- Inner member of the telescoping right shank of a walking exoskeleton; it carries the ankle.
- Datum: its lower end, z up the shank.
- Ankle piece: glued socket of 22.0 mm bore, z 0 to 36, with an M5 set screw from behind at z 18.
- Outer tube: 22.0 mm bore. It reaches from 6 mm below its key screw to 188 mm above, where it is closed. A clamp grips a further 9 mm below the tube.
- The key screw has a 5.5 mm dog and comes from the outer side. Over the 140 mm of length setting it stands from z 54 to z 194; the setting must stop there and be readable.
- Bending at push-off: 205 N m fore and aft with 116 N m sideways.
- Reset for several wearers a day, indoors.
- 100 a year.

Bending decides the material. 236 N m in all, on about 0.8 cm³ at the keyed section, is 295 MPa, and it comes with every push-off. From 0 to 295 MPa is an amplitude of 148 MPa about a mean of 148 MPa. 7075-T6 would carry the load once, but not step after step: it stands about 159 MPa reversed, which leaves 159 × (1 − 148/572) = 118 MPa about that mean, and hard anodising takes a third or more of it.

So the slider is 42CrMo4 with a 3.8 mm wall, quenched and tempered to 1000 MPa and blackened. About 450 MPa reversed leaves 450 × (1 − 148/1000) = 383 MPa, 2.6 times the amplitude, from which the keyway's ends and the turned surface take their share. At about 0.40 kg it weighs 0.25 kg more than in aluminium. It is turned from tempered tube to 21.92 mm. Hard anodising of 25 µm on the outer tube's bore leaves about 0.05 mm of play, and the steel slides on it without a coating of its own.

At the shortest setting the closed tube leaves 242 mm. A length of 241 mm uses nearly all of it and keeps about 62 mm guided at the longest setting.

The keyway is 5.6 mm wide and 2.2 mm deep, milled on the outer side. It is closed at both ends, so the key screw stops the travel and also the rotation. Ticks every 10 mm show the setting at the clamp's lower edge, 15 mm below the key screw. A scale level with the key screw, from z 64, would show none over the shortest 25 mm of the setting. They run from z 39 to z 169 instead, so that one is in view at every setting. They are marked by laser on the blackened surface, 1.3 mm wide and 12 mm long, across the line of the keyway, as the sharp corners of cut ticks would lie across the bending and start cracks. A 5.1 mm hole at z 18 lets the set screw lock into the wall.

The model is in build123d. The ticks have no depth, so it only notes them.

```python
"""Right shank slider."""

import math
from build123d import *

X, Y, Z = Vector(1, 0, 0), Vector(0, 1, 0), Vector(0, 0, 1)
SHANK = 460
SHANK_RANGE = (350, 490)
SHANK_LEAN = 7
KEYWAY = (5.6, 2.2)
SHANK_LEAN_Z = -76
SHANK_TUBE_Z = (-252, -58)
SHANK_CLAMP = (19, 30)
CLAMP_LIP = 9
SHANK_SLIDER, SHANK_SLIDER_L = (21.92, 3.8), 241  # diameter and wall, then length; 0.08 under the outer tube's bore, of which the bore's hard anodising takes 0.025
ROCKER_LEAN_Z = 70
ROCKER_SOCKET = 52


def outline(corners):
    """A face through corners (u, v) or (u, v, radius)."""
    points = [Vector(c[0], c[1]) for c in corners]
    runs = []
    for k, (corner, p) in enumerate(zip(corners, points)):
        a, b = (points[k - 1] - p).normalized(), (points[(k + 1) % len(points)] - p).normalized()
        r, half = corner[2] if len(corner) > 2 else 0, math.radians(a.get_angle(b)) / 2
        runs.append([p + a * (r / math.tan(half)), p + (a + b).normalized() * (r / math.sin(half) - r), p + b * (r / math.tan(half))] if r else [p])
    return closed(runs)


def tangent(circles):
    """A face whose edge runs anticlockwise round circles (u, v, radius); a negative radius is a hollow."""
    normals = []
    for (u0, v0, r0), (u1, v1, r1) in zip(circles, circles[1:] + circles[:1]):
        normals.append(math.atan2(v1 - v0, u1 - u0) - math.acos((r0 - r1) / math.hypot(u1 - u0, v1 - v0)))
    runs = []
    for k, (u, v, r) in enumerate(circles):
        sweep = (normals[k] - normals[k - 1]) % math.tau - (math.tau if r < 0 else 0)
        runs.append([Vector(u + r * math.cos(a), v + r * math.sin(a)) for a in (normals[k - 1] + f * sweep for f in ((0, 0.5, 1) if r else (0,)))])
    return closed(runs)


def closed(runs):
    with BuildSketch(mode=Mode.PRIVATE) as sketch:
        with BuildLine():
            for run, following in zip(runs, runs[1:] + runs[:1]):
                if len(run) == 3:
                    ThreePointArc(*run)
                if (following[0] - run[-1]).length > 1e-6:
                    Line(run[-1], following[0])
        make_face()
    face = sketch.sketch.face()
    return face if face.normal_at().Z > 0 else -face


def slot(a, b, w):
    return tangent([(*a, w / 2), (*b, w / 2)])


def pad(axis, lo, hi, *faces, mode=Mode.ADD):
    """Extrudes sketches from lo to hi along an axis; they are drawn in (y, z), (x, z) or (x, y)."""
    way, plane = {"X": (X, Plane.YZ), "Y": (Y, Plane.XZ), "Z": (Z, Plane.XY)}[axis]
    extrude([Pos(way * lo) * plane.location * f for face in faces for f in face.faces()], hi - lo, dir=way, mode=mode)


def pocket(axis, lo, hi, *faces):
    pad(axis, lo, hi, *faces, mode=Mode.SUBTRACT)


def turned(profile, place=Location(), mode=Mode.ADD):
    """Revolves a profile of (radius, height) about the z axis of a place."""
    revolve(place * Plane.XZ.location * outline(profile), Axis.Z.located(place), mode=mode)


def at(point, way, across=None):
    """A place whose z axis points along way."""
    return Plane(Vector(point), x_dir=across, z_dir=way).location


def stepped(*steps):
    """The profile of a solid round piece from steps (diameter, from, to)."""
    return [(0, steps[0][1]), *(p for d, lo, hi in steps for p in ((d / 2, lo), (d / 2, hi))), (0, steps[-1][2])]


def holes(points, way, *steps, mouth=0):
    """Holes of steps (diameter, depth), with a chamfer or countersink of that depth at the mouth."""
    profile = stepped(*((d, lo, hi) for (d, hi), lo in zip(steps, [0, *(s[1] for s in steps)])))
    if mouth:
        profile[1:2] = [(steps[0][0] / 2 + mouth, 0), (steps[0][0] / 2, mouth)]
    tool = Solid.revolve(Plane.XZ.location * outline(profile), 360, Axis.Z)
    add([at(p, way) * tool for p in points], mode=Mode.SUBTRACT)


def ring(bore, d, lo, hi):
    return [(bore / 2, lo), (d / 2, lo), (d / 2, hi), (bore / 2, hi)]


SHANK_KEY_Z = SHANK_TUBE_Z[0] - CLAMP_LIP + SHANK_CLAMP[1] / 2
SHANK_TRAVEL = [length - SHANK for length in SHANK_RANGE]
SHANK_SPAN = (SHANK + SHANK_LEAN_Z - ROCKER_LEAN_Z) / math.cos(math.radians(SHANK_LEAN))
SLIDER_FOOT_Z = SHANK_LEAN_Z - SHANK_SPAN - (ROCKER_LEAN_Z - ROCKER_SOCKET)


def keyway(d, key_z, travel):
    """The closed keyway, whose ends stop the length setting."""
    pocket("Y", -d / 2, KEYWAY[1] - d / 2, slot((0, key_z + travel[0]), (0, key_z + travel[1]), KEYWAY[0]))


d, wall = SHANK_SLIDER
with BuildPart() as slider:
    turned(ring(d - 2 * wall, d, 0, SHANK_SLIDER_L))
    keyway(d, SHANK_KEY_Z - SLIDER_FOOT_Z, SHANK_TRAVEL)  # across its line a laser marks ticks of 1.3 x 12, every 10 from z 39 to z 169; none is cut
    holes([(-d / 2, 0, ROCKER_LEAN_Z - ROCKER_SOCKET)], X, (5.1, d / 2))

result = slider.part
```
